- Purpose: back up a flat wheel arm where it bends most. The arm sticks out from the base of a 330 N hospital tower.
- Distances are from the tower's axis, heights from the arm's flat top, which is 68 mm wide.
- A thick plate lies on the arm and ends at 149 mm; the arm bends about that edge. The plate has a slot for this part, 13.9 mm wide, starting at 127.4 mm.
- The tower's round wall stands at 156 to 159 mm. Its opening is 13.9 mm wide and 77.6 mm high.
- Two M6 screws come up through the arm at 140 and 170 mm and stand 9.8 mm proud of it.
- Worst load: the whole tower on one wheel, 266 mm from the axis.
- Shoes, bed wheels and mops touch the outer end.
- Four to a tower, 800 a year.

The whole tower on one wheel gives 330 N x (266 - 149) mm = 39 N m at the plate's edge. A bar on edge is the stiffest thing that fits the slots, so I mill the rib from 12.7 mm 6061 plate and make it 77 mm high. Even if it took all of that moment, its section of 12,550 mm³ would see only 3 MPa. The rest is reserve for knocks.

It runs from 128 to 209 mm, so the two screws lie on either side of the plate's edge, where the help is needed. Their threads are 13 mm deep for 9.8 mm of screw.

The outer top corner is rounded to 14 mm and the exposed edges to 1.5 mm, for shoes and mops. The foot and the inner end stay square, because they sit against the arm and inside the slot. Tumbling and anodising finish it.

CAD program (FreeCAD, mm):

```python
"""Outrigger rib, drawn on its side: x is the distance from the tower's axis, y the height above the arm's top."""

import math

import FreeCAD as App
import Part
from FreeCAD import Vector

RIB_T, RIB_H, RIB_ROOT, RIB_TIP, RIB_CORNER, RIB_EDGE = 12.7, 77, 128, 209, 14, 1.5
RIB_SCREW_R = (140, 170)
PITCH = {3: 0.5, 4: 0.7, 5: 0.8, 6: 1}
TAP_DEPTH = {"castor": 9, "rib": 13, "rim": 9.2, "guide": 9, "swivel": 9.5, "stud": 13, "cover": 10, "port": 12.5, "pillar": 12.5, "rod": 14, "eye": 9.2, "pod": 7.5}


def bore(shape, d, depth, pos, direction):
    return shape.cut(Part.makeCylinder(d / 2, depth, pos, direction))


def tap_hole(shape, size, depth, pos, direction):
    """A blind thread, drilled two pitches deeper."""
    shape = bore(shape, size, depth, pos, direction)
    return bore(shape, size - PITCH[size], depth + 2 * PITCH[size], pos, direction)


def rib_outline(z):
    a = Vector(RIB_ROOT, 0, z)
    b = Vector(RIB_TIP, 0, z)
    c = Vector(RIB_TIP, RIB_H - RIB_CORNER, z)
    d = Vector(RIB_TIP - RIB_CORNER, RIB_H, z)
    e = Vector(RIB_ROOT, RIB_H, z)
    k = RIB_CORNER * (1 - math.sqrt(0.5))
    corner = Part.Arc(c, Vector(RIB_TIP - k, RIB_H - k, z), d)
    lines = [Part.LineSegment(a, b), Part.LineSegment(b, c), corner, Part.LineSegment(d, e), Part.LineSegment(e, a)]
    return Part.Face(Part.Wire([line.toShape() for line in lines]))


rib = rib_outline(-RIB_T / 2).extrude(Vector(0, 0, RIB_T))
sides = [e for e in rib.Edges if abs(abs(e.CenterOfMass.z) - RIB_T / 2) < 1e-4]
rib = rib.makeFillet(RIB_EDGE, [e for e in sides if e.CenterOfMass.x > RIB_ROOT + 1 and e.CenterOfMass.y > 1])
for x in RIB_SCREW_R:
    rib = tap_hole(rib, 6, TAP_DEPTH["rib"], Vector(x, 0, 0), Vector(0, 1, 0))

result = rib
Part.show(result)
```
